A ribbed hose of 42 mm outside diameter runs along a robot's arm and slides lengthwise as the joints move. We need the bracket plate that leads it. Distances are from the arm tube's axis: the hose's centre runs at 102 mm and must be free to move outward to 128 mm when the arm bends.

The plate stands square to the arm on a ledge, 44 mm wide, that runs from 48 to 68 mm, with M5 threads at 58 mm, 11 mm to each side. An acetal wear plate goes on its face, with an oval opening 42.6 mm wide. It has four M3 screws, 20.5 mm to each side, at 81.5 and 148.5 mm. The hose must touch only that plate. A snag can pull 100 N along the hose. Stay within 170 mm of the axis and 80 mm of width. 9,000 a year.

A flat plate with an eye does the job, so it is laser-cut from 8 mm aluminium sheet, then drilled and tapped. No bend or weld is needed.

The eye is an oval, 45 mm wide, with its two centres at 102 and 128 mm, which gives the hose its 26 mm of outward travel. It stands 1.2 mm back from the wear plate's opening on each side, so the ribs never rub on metal. The rim round it is 12.5 mm wide, with the M3 threads near its middle.

A 44 mm foot fills the ledge and takes two M5 screws in 5.5 mm holes. The worst pull acts at 128 mm, 60 mm beyond the ledge's edge: 100 × 60 / (44 × 8² / 6) = 13 MPa, so 8 mm is ample for strength. It also gives the M3 screws a full depth of thread. Fillets of 4 mm soften the foot's outer corners and those where it meets the eye.

CAD program (FreeCAD, mm):

```python
"""Hose guide."""

import FreeCAD as App
import Part
from FreeCAD import Vector

CLEAR = {2: 2.4, 3: 3.4, 4: 4.5, 5: 5.5, 6: 6.6, 8: 9, 10: 11}
HOSE_OFFSET = 102
CLAMP_PAD = 44
CLAMP_LEDGE = 48
GUIDE_T = 8
GUIDE_W = 70
GUIDE_OPENING = 45
GUIDE_SLOT = 26
GUIDE_SCREWS = [(-11, 58), (11, 58)]
LINER_SCREWS = [(x, y) for x in (-20.5, 20.5) for y in (HOSE_OFFSET - 20.5, HOSE_OFFSET + GUIDE_SLOT + 20.5)]


def slot(width):
    r = width / 2
    y0 = HOSE_OFFSET
    y1 = HOSE_OFFSET + GUIDE_SLOT
    edges = [
        Part.Arc(Vector(-r, y0, 0), Vector(0, y0 - r, 0), Vector(r, y0, 0)).toShape(),
        Part.LineSegment(Vector(r, y0, 0), Vector(r, y1, 0)).toShape(),
        Part.Arc(Vector(r, y1, 0), Vector(0, y1 + r, 0), Vector(-r, y1, 0)).toShape(),
        Part.LineSegment(Vector(-r, y1, 0), Vector(-r, y0, 0)).toShape(),
    ]
    return Part.Face(Part.Wire(edges)).extrude(Vector(0, 0, GUIDE_T))


pad = Part.makeBox(CLAMP_PAD, HOSE_OFFSET - CLAMP_LEDGE, GUIDE_T, Vector(-CLAMP_PAD / 2, CLAMP_LEDGE + 0.3, 0))
part = pad.fuse(slot(GUIDE_W)).removeSplitter()

# upright edges at the pad's outer corners and where it meets the round
corners = [e for e in part.Edges if e.BoundBox.ZLength > GUIDE_T / 2 and e.CenterOfMass.y < HOSE_OFFSET - 1]
part = part.makeFillet(4, corners)
part = part.cut(slot(GUIDE_OPENING))

for x, y in GUIDE_SCREWS:
    part = part.cut(Part.makeCylinder(CLEAR[5] / 2, GUIDE_T + 2, Vector(x, y, -1)))
for x, y in LINER_SCREWS:
    part = part.cut(Part.makeCylinder(3 / 2, GUIDE_T + 2, Vector(x, y, -1)))

result = part
Part.show(result)
```
